A sliding stainless steel pin of 9.95 mm diameter locks a turntable while it is loaded, and needs a guide that also limits its stroke to 10 mm. The guide fits a vertical M16 × 1.5 thread through a 20 mm plate, with another plate directly underneath; measured from the upper face of the threaded plate, a round well 56 mm across gives room above, the pin's 18 mm collar must come to rest at +16 mm when locked, and the raised pin has a 7 mm neck from +2 to +17 mm. An O-ring on the pin, at -5 mm when raised, grips the guide's bore and keeps the pin up. A close hole lower down takes the locking force, so the guide sees only hand forces and some tens of newtons sideways, but saline may be spilt on it. One is made a year.

Saline calls for stainless steel, and a single round piece is turned from bar. The pin is stainless too, and such a pair can gall, so the bore is greased before the pin goes in.

The 10 mm bore runs through the full 35 mm, 3.5 times the pin's diameter. In the last millimetre of the lift the neck leaves only the 21 mm below +2 mm to guide the pin, still 2.1 diameters, so it doesn't cock when it is pulled by its end. The O-ring runs between -5 and -15 mm, where the bore is plain. The threaded part is 19 mm long and stays clear of the plate beneath. A relief of 13.6 mm diameter under the head lets the shoulder seat.

The head is 16 mm high, so its top face is the lower stop for the collar. An M4 set screw at +4 mm reaches into the pin's neck. The neck's lower shoulder, at +2 mm when raised, meets the screw's underside and ends the lift.

Two flats, 17 mm apart on the 20 mm head, take a spanner inside the well. The set screw's hole is on a round side between them.

CAD program (CadQuery, mm):

```python
"""Stow bush."""

import cadquery as cq

LEAD_IN = 0.5
STOW_PIN = 10
STOW_BUSH = (20, 16)
STOW_FLATS = 17
STOW_THREAD = (16, 1.5, 19)
STOW_SCREW_Z = 4
STOW_BUSH_RELIEF = (13.6, -3, 0)

relief_d, relief_low, relief_high = STOW_BUSH_RELIEF

bush = (
    cq.Workplane("XY", origin=(0, 0, -STOW_THREAD[2]))
    .circle(STOW_THREAD[0] / 2)
    .extrude(STOW_THREAD[2] + relief_low)
    .faces(">Z")
    .workplane()
    .circle(relief_d / 2)
    .extrude(relief_high - relief_low)
    .faces(">Z")
    .workplane()
    .circle(STOW_BUSH[0] / 2)
    .extrude(STOW_BUSH[1])
)
bush = (
    bush.edges(cq.selectors.RadiusNthSelector(-1))
    .edges("<Z")
    .chamfer(LEAD_IN)
    .faces("<Z or >Z")
    .edges()
    .chamfer(1)
)
bush = (
    bush.faces(">Z")
    .workplane()
    .hole(STOW_PIN)
    .faces("<Z or >Z")
    .edges(cq.selectors.RadiusNthSelector(0))
    .chamfer(LEAD_IN)
)
bush = bush.intersect(cq.Workplane("XY").box(STOW_BUSH[0], STOW_FLATS, 4 * STOW_BUSH[1]))
bush = bush.cut(
    cq.Workplane("YZ", origin=(0, 0, STOW_SCREW_Z)).circle(4 / 2).extrude(STOW_BUSH[0] / 2)
)

result = bush
```
